- Closes the rear of a joint motor and holds the rotor's rear bearing. 1,500 a year; mass counts.
- Datum: motor axis and the housing's seating step, z = 0, rearward positive.
- Housing: 74.4 mm register, 2.4 deep; outside 76 mm. Eight M2.5 threads on 71 mm from 0°. Three 2 mm dowels, 2.3 proud, on 71.4 mm at 112.5°, 247.5° and 337.5°.
- Bearing 10 × 15 × 4, z = 1.2 to 5.2; its outer ring must slide.
- Rotor: flat face 59 mm across at z = 0.7, 3,340 rpm.
- Link: six M3 on 68 mm from 22.5°; 47.9 N m peak.
- Driver boards: four M2 each on 22, 33 and 44 mm at z = 3.5. Driver cap: four on 52 mm at z = 6. All from 67.5°.
- Leads at 292.5°: a guide 9.2 wide, radius 23.8 to 35.9, up to z = 3.6; they leave rearward near radius 25.

The bearing must sit true to the register, so both are turned in one chucking from 6061; the rest is milled, then anodised.

The register is 74.38 mm, 0.02 under its bore. The bearing slides in a 15.01 mm seat and stops on a 0.8 mm lip. A relief 1.2 mm deep keeps the cover 0.5 mm off the rotor's face.

Peak torque puts 47.9 / (3 × 0.0357) = 447 N on each dowel. The dowel slots are 2.04 mm wide and run radially, so they take torque without fighting the register.

Four windows between 20 and 51.4 mm save weight. The 4 mm spokes between them, 2.3 mm thick, carry the bearing and the board holes at z = 3.5. A raised ring at z = 6 takes the driver cap. The M3 threads run through the full 4.5 mm. The screw heads sit in recesses 2 mm deep, open to the rim. A channel takes the lead guide, and an 8.4 mm wide slot lets the leads out.

CAD program (CadQuery, mm):

```python
"""Rear cover."""

import cadquery as cq

BODY_D = 76
RIM_CHAMFER = 0.9
LEAD_IN = 0.3  # on every seat, spigot and bore
EDGE = 0.2
REGISTER_PLAY = 0.02
BEARING_SLIP = 0.01
LIP = 0.8  # the wall that a bearing's outer ring stops on
CLEARANCE = {2: 2.2, 2.5: 2.7, 3: 3.4, 4: 4.3}
REAR_BEARING = (10, 15, 4)  # 6700


def loose_bore(bearing):
    return bearing[1] + BEARING_SLIP


FACE_Z = 42.5  # the cover's face
COVER_T = 4.5
COVER_FLANGE = 2
COVER_Z = FACE_Z - COVER_T
REGISTER_D = 74.4  # both ends of the housing
RAISED_D, RAISED_H = 55, 1.5
RELIEF_H, RELIEF_D, RELIEF_MOUTH = 1.2, 60, 64.6  # room for the rotor; its floor reaches past the rotor's flat face
BOSS_D, BOSS_BORE, BOSS_CHAMFER, COLLAR_D = 17, 13, 0.4, 20
WINDOW_D, WINDOW_R = 51.4, 2
SPOKES, SPOKE_W, SPOKE_ANGLE, SPOKE_SINK, SPOKE_END_D = 4, 4, 67.5, 1, 48
SPOKE_HOLE_CIRCLES, POST_CIRCLE, CAP_HOLE_CIRCLE = (22, 33), 44, 52  # M2, for the driver boards and their cap
RIM_SCREWS, RIM_CIRCLE, RECESS_W, RECESS_FLARE, RECESS_BLEND = 8, 71, 5, 1, 2.5
MOUNTS, MOUNT_CIRCLE, MOUNT_ANGLE = 6, 68, 22.5  # M3, to the robot's link; a screw that is too long stops on the housing's wall
MOUNT_MOUTH, SMALL_MOUTH = 3.4, 2.2  # chamfers of the M3 and M2 holes
LEAD_ANGLE = SPOKE_ANGLE + 225
BUMP_X, BUMP_W = 22.6, 10.8
SLOT_X, SLOT_L, SLOT_W, SLOT_R = 23.7, 4.3, 8.4, 1.3
SCREW_SLOT = 1.1  # each screw's hole runs out through the register, under the head
CHANNEL_L, CHANNEL_W, CHANNEL_R, CHANNEL_SKIN = 12.3, 9.4, 1.7, 0.8  # takes the lead guide's arm
ROTOR_ROOM_D = 66.8
CASE_SLOT = (2.4, 2.04, 2.5)
REAR_DOWEL_CIRCLE = (BODY_D + ROTOR_ROOM_D) / 2  # in the middle of the wall
REAR_DOWEL_ANGLES = (112.5, 247.5, 337.5)  # uneven, so that the cover fits one way only
REAR_SLOT_RUN_OUT = 1.5  # the cover's slots run out through its register, behind the housing's lip
OUTWARD = (False, True, False)


def corners(profile):
    """The (radius, height) corners of a turned profile given as (diameter, height) or (diameter, height, chamfer)."""
    plain = [cq.Vector(p[0] / 2, p[1]) for p in profile]
    points = []
    for i, p in enumerate(profile):
        if len(p) == 2:
            points.append(plain[i])
        else:
            points += [plain[i] + (plain[k % len(plain)] - plain[i]).normalized() * p[2] for k in (i - 1, i + 1)]
    return [(p.x, p.y) for p in points]


def half_section(profile, base=0):
    return cq.Workplane("XZ").polyline([(r, z - base) for r, z in corners(profile)]).close()


def dowel_slots(circle, angles, run_out=0):
    places = [
        cq.Location((0, 0, 0), (0, 0, 1), angle) * cq.Location(((circle + run_out) / 2, 0, 0))
        for angle in angles
    ]
    return cq.Workplane().pushPoints(places).slot2D(CASE_SLOT[0] + run_out, CASE_SLOT[1]).extrude(CASE_SLOT[2])


RAISED_Z = FACE_Z + RAISED_H
SPOKE_Z = FACE_Z - SPOKE_SINK
REAR_LIP_Z = RAISED_Z - LIP
ROOF_Z = FACE_Z - CHANNEL_SKIN
COVER = [
    (REGISTER_D - REGISTER_PLAY, COVER_Z, LEAD_IN), (REGISTER_D - REGISTER_PLAY, FACE_Z - COVER_FLANGE), (BODY_D, FACE_Z - COVER_FLANGE),
    (BODY_D, FACE_Z, RIM_CHAMFER), (RAISED_D, FACE_Z), (RAISED_D, RAISED_Z, EDGE), (BOSS_BORE, RAISED_Z), (BOSS_BORE, REAR_LIP_Z),
    (loose_bore(REAR_BEARING), REAR_LIP_Z), (loose_bore(REAR_BEARING), COVER_Z + RELIEF_H, LEAD_IN), (RELIEF_D, COVER_Z + RELIEF_H), (RELIEF_MOUTH, COVER_Z)]
BOSS_EDGE = [(BOSS_D, RAISED_Z - BOSS_CHAMFER), (BOSS_D, RAISED_Z), (BOSS_D - 2 * BOSS_CHAMFER, RAISED_Z)]


def lead_block(x, length, width, radius, height):
    """A block with rounded corners that starts at radius x and points outward along the lead."""
    return (
        cq.Workplane()
        .box(length, width, height, centered=OUTWARD)
        .edges("|Z")
        .fillet(radius)
        .translate((x, 0, 0))
        .rotate((0, 0, 0), (0, 0, 1), LEAD_ANGLE)
    )


def cover_windows():
    """Four windows; in one of them a wall bulges in round the lead slot."""
    height = COVER_T + RAISED_H
    spokes = (
        cq.Workplane()
        .polarArray(0, SPOKE_ANGLE, 360, SPOKES)
        .box(WINDOW_D, SPOKE_W + 2 * WINDOW_R, height, centered=OUTWARD)
    )
    bump = lead_block(BUMP_X - WINDOW_R, 2 * BUMP_W, BUMP_W + 2 * WINDOW_R, 2 * WINDOW_R, height)
    return (
        cq.Workplane()
        .circle(WINDOW_D / 2 - WINDOW_R)
        .circle(COLLAR_D / 2 + WINDOW_R)
        .extrude(height)
        .cut(spokes)
        .cut(bump)
        .faces(">Z")
        .wires()
        .toPending()
        .offset2D(WINDOW_R)
        .extrude(-height, combine=False)
    )


def spoke_sink():
    """Where the spokes and the collar lie below the raised ring."""
    height = SPOKE_SINK + RAISED_H
    collar = cq.Workplane().circle(COLLAR_D / 2 + SPOKE_W).extrude(height)
    ring = cq.Workplane().circle(SPOKE_END_D / 2).circle(BOSS_D / 2).extrude(height)
    return (
        cq.Workplane()
        .polarArray(0, SPOKE_ANGLE, 360, SPOKES)
        .box(WINDOW_D, 3 * SPOKE_W, height, centered=OUTWARD)
        .union(collar)
        .intersect(ring)
        .translate((0, 0, SPOKE_Z - COVER_Z))
    )


def screw_recess(circle, rim, flare):
    """A recess for a button head on +X, open to the rim, where it flares."""
    x, mouth = circle / 2, rim / 2 - flare
    return (
        cq.Workplane(origin=(0, 0, COVER_T - COVER_FLANGE))
        .moveTo(x, -RECESS_W / 2)
        .lineTo(mouth, -RECESS_W / 2)
        .lineTo(mouth + RECESS_W, -1.5 * RECESS_W)
        .lineTo(mouth + RECESS_W, 1.5 * RECESS_W)
        .lineTo(mouth, RECESS_W / 2)
        .lineTo(x, RECESS_W / 2)
        .threePointArc((x - RECESS_W / 2, 0), (x, -RECESS_W / 2))
        .close()
        .extrude(COVER_FLANGE)
        .edges("|Z")
        .filter(lambda e: abs(e.Center().x - mouth) < 0.001)
        .fillet(RECESS_BLEND)
    )


def screw_slots():
    return (
        cq.Workplane()
        .polarArray(RIM_CIRCLE / 2 + SCREW_SLOT / 2, 0, 360, RIM_SCREWS)
        .slot2D(SCREW_SLOT + CLEARANCE[2.5], CLEARANCE[2.5])
        .extrude(COVER_T)
    )


def level(z):
    return cq.Workplane(origin=(0, 0, z - COVER_Z))


cover = (
    half_section(COVER, COVER_Z)
    .revolve(360, (0, 0, 0), (0, 1, 0))
    .cut(cover_windows())
    .cut(spoke_sink())
    .cut(half_section(BOSS_EDGE, COVER_Z).revolve(360, (0, 0, 0), (0, 1, 0)))
)

recess = screw_recess(RIM_CIRCLE, BODY_D, RECESS_FLARE)
for i in range(RIM_SCREWS):
    cover = cover.cut(recess.rotate((0, 0, 0), (0, 0, 1), i * 360 / RIM_SCREWS))

cover = (
    cover
    .cut(lead_block(SLOT_X, SLOT_L, SLOT_W, SLOT_R, COVER_T + RAISED_H))
    .cut(lead_block(SLOT_X, CHANNEL_L, CHANNEL_W, CHANNEL_R, ROOF_Z - COVER_Z))
    .cut(dowel_slots(REAR_DOWEL_CIRCLE, REAR_DOWEL_ANGLES, REAR_SLOT_RUN_OUT))
    .cut(screw_slots())
)

cover = (
    cover.copyWorkplane(level(FACE_Z))
    .polarArray(MOUNT_CIRCLE / 2, MOUNT_ANGLE, 360, MOUNTS)
    .cskHole(3, MOUNT_MOUTH, 90)
)
for circle, z in (*((circle, SPOKE_Z) for circle in SPOKE_HOLE_CIRCLES), (CAP_HOLE_CIRCLE, RAISED_Z)):
    cover = (
        cover.copyWorkplane(level(z))
        .polarArray(circle / 2, SPOKE_ANGLE, 360, SPOKES)
        .cskHole(2, SMALL_MOUTH, 90)
    )
cover = (
    cover.copyWorkplane(level(RAISED_Z))
    .polarArray(POST_CIRCLE / 2, SPOKE_ANGLE, 360, SPOKES)
    .hole(2)
)

result = cover
```
